The shaft of a bicycle shock's damper hangs from a fixed head and carries the damper piston in oil.

X from the piston end:
- Rebound shims and thin nut: M7 x 0.75, to X 3.2.
- Piston: seats at X 4.2; it and its lock nut use a 3/8-32 thread from X 5.4 to 12.9.
- A sliding lockout cap, hub 5.2 mm, stops on the end face at X 0.
- Bush and seal run on 10 mm (f7) from X 15.8 to 60.8.
- Rubber stop ring: 16 mm outside, 2 thick, ending at X 64.8.
- Head: seat at X 66.3 on an 11 x 1 O-ring; M11 x 0.75 hole, 7.6 mm deep.
- Inside: a 2.9 mm rod, full length; round it a needle, M6 x 0.5 from X 17 to 26, 1 mm travel, sealed by a 4.5 x 1 O-ring at X 70. Its tapered tip, 4.1 mm at the root, closes a bleed from the oil beyond X 13 to the end face.
- Pull at the piston: 6.5 kN.
- 20,000 a year.

A hollow shaft with 6.5 kN on it, on a bicycle, points to 7075-T6. The piston pulls on its thread, so the weakest section is that thread's root, about 8.55 mm outside and 4.2 inside: 6,500 / 43.6 = 149 MPa.

I turn it to 9.96 mm, so that the hard coat brings it to size, and polish it to Ra 0.2 for the seal. The flange, 16 mm across and 1.5 thick, is part of the shaft. One face backs the rubber ring, the other seats on the head and covers the O-ring.

The bore is drilled from the head end in steps: 6.1 mm for the needle and its seal, the M6 thread, a 5.5 mm chamber, then 4.2 mm to the tip. The step into the 4.2 mm hole, left by the drill's point, is the needle's seat. Two 2 mm cross holes at X 15 let oil into the chamber. Their countersinks take away the sharp edges.

The model, in OpenSCAD:

```openscad
// Shaft.

$fn = 96;
eps = 0.01;

SHAFT_D = 10;
POINT = tan(31);
SHAFT_THREAD = [11, 0.75];
STUD_THREAD = [9.525, 0.794];
NOSE_THREAD = [7, 0.75];
NEEDLE_THREAD = [6, 0.5];
HEAD_X = 126;
BOSS_END = 6;
BOSS_TAP = 13.6;
PISTON_X = 62.3;
LEDGE = 2.7;
PISTON_SEAT = 7.6;
PISTON_TAP = 8.8;
DISC_T = 0.5;
DISC_CONE = 0.65;
DISC_PRELOAD = 0.35;
CAP_LIFT = 1;
CAP_HUB = 1.5;
CAP_X = PISTON_X + LEDGE - DISC_T - DISC_CONE - CAP_LIFT;
ROD_TRAVEL = CAP_LIFT + DISC_PRELOAD;
SHAFT_X = CAP_X + ROD_TRAVEL + CAP_HUB;
RUNNING_D = SHAFT_D - 0.04;  // with its hard coat it is f7, as the bush asks
SHAFT_SHOULDER = PISTON_X + PISTON_SEAT - SHAFT_X;
SHAFT_FLANGE = HEAD_X + BOSS_END - SHAFT_X;
SHAFT_L = HEAD_X + BOSS_TAP - 0.8 - SHAFT_X;
SHAFT_FLANGE_D = 16;
SHAFT_FLANGE_L = 1.5;
FLANGE_FILLET = 0.5;
STUD_THREAD_AT = [PISTON_X + PISTON_TAP - SHAFT_X, 13.2];
RELIEF_AT = SHAFT_FLANGE + 0.7;
RELIEF_L = 1.2;
RELIEF_D = 10;

// outlines as [x, diameter]
SHAFT_STUD = [
    [0, 6.2], [0.4, NOSE_THREAD[0]],
    [SHAFT_SHOULDER, NOSE_THREAD[0]], [SHAFT_SHOULDER, 8.6],
    [STUD_THREAD_AT[0], 8.6], [STUD_THREAD_AT[0] + 0.5, STUD_THREAD[0]],
    [STUD_THREAD_AT[1], STUD_THREAD[0]], [STUD_THREAD_AT[1] + 0.8, RUNNING_D],
    // the fillet under the flange
    for (a = [-90 : 3.75 : 0])
        [SHAFT_FLANGE - SHAFT_FLANGE_L - FLANGE_FILLET * (1 - cos(a)),
         RUNNING_D + 2 * FLANGE_FILLET * (1 + sin(a))],
    [SHAFT_FLANGE - SHAFT_FLANGE_L, SHAFT_FLANGE_D]
];
SHAFT_ROOT = [
    [SHAFT_FLANGE, SHAFT_FLANGE_D], [SHAFT_FLANGE, SHAFT_THREAD[0]],
    [RELIEF_AT, SHAFT_THREAD[0]], [RELIEF_AT, RELIEF_D],
    [RELIEF_AT + RELIEF_L, RELIEF_D], [RELIEF_AT + RELIEF_L, SHAFT_THREAD[0]],
    [SHAFT_L - 0.5, SHAFT_THREAD[0]], [SHAFT_L, 10]
];

SHAFT_BORE = 6.1;
SHAFT_MOUTH = 6.9;
SEAT_D = 4.2;
SEAT_AT = 13.6;
CROSS_AT = 15;
CROSS_D = 2;
CROSS_SINK = 2.8;
// the room above the seat, and the thread of the needle
CHAMBER_D = NEEDLE_THREAD[0] - NEEDLE_THREAD[1];
NUT_AT = [16.3, 24.5];
SEAT_END = SEAT_AT + (CHAMBER_D - SEAT_D) / 2 * POINT;
NEEDLE_D = NEEDLE_THREAD[0];
SHAFT_INSIDE = [
    [SHAFT_L, SHAFT_MOUTH], [SHAFT_L - (SHAFT_MOUTH - SHAFT_BORE) / 2, SHAFT_BORE],
    [NUT_AT[1], SHAFT_BORE], [NUT_AT[1] - (SHAFT_BORE - NEEDLE_D) / 2 * POINT, NEEDLE_D],
    [NUT_AT[0], NEEDLE_D], [NUT_AT[0] - (NEEDLE_D - CHAMBER_D) / 2 * POINT, CHAMBER_D],
    [SEAT_END, CHAMBER_D], [SEAT_AT, SEAT_D], [0, SEAT_D]
];

module cross_hole() {
    cylinder(h = RUNNING_D / 2 + eps, d = CROSS_D);
    // 90 degree countersink
    translate([0, 0, RUNNING_D / 2 - CROSS_SINK / 2])
        cylinder(h = CROSS_SINK / 2 + eps, r1 = 0, r2 = CROSS_SINK / 2 + eps);
}

module shaft() {
    difference() {
        rotate([0, 90, 0])
            rotate_extrude()
                polygon([for (p = concat(SHAFT_STUD, SHAFT_ROOT, SHAFT_INSIDE)) [p[1] / 2, p[0]]]);

        // the cross holes, one from each side
        for (a = [0, 180])
            translate([CROSS_AT, 0, 0])
                rotate([a, 0, 0])
                    cross_hole();
    }
}

shaft();
```
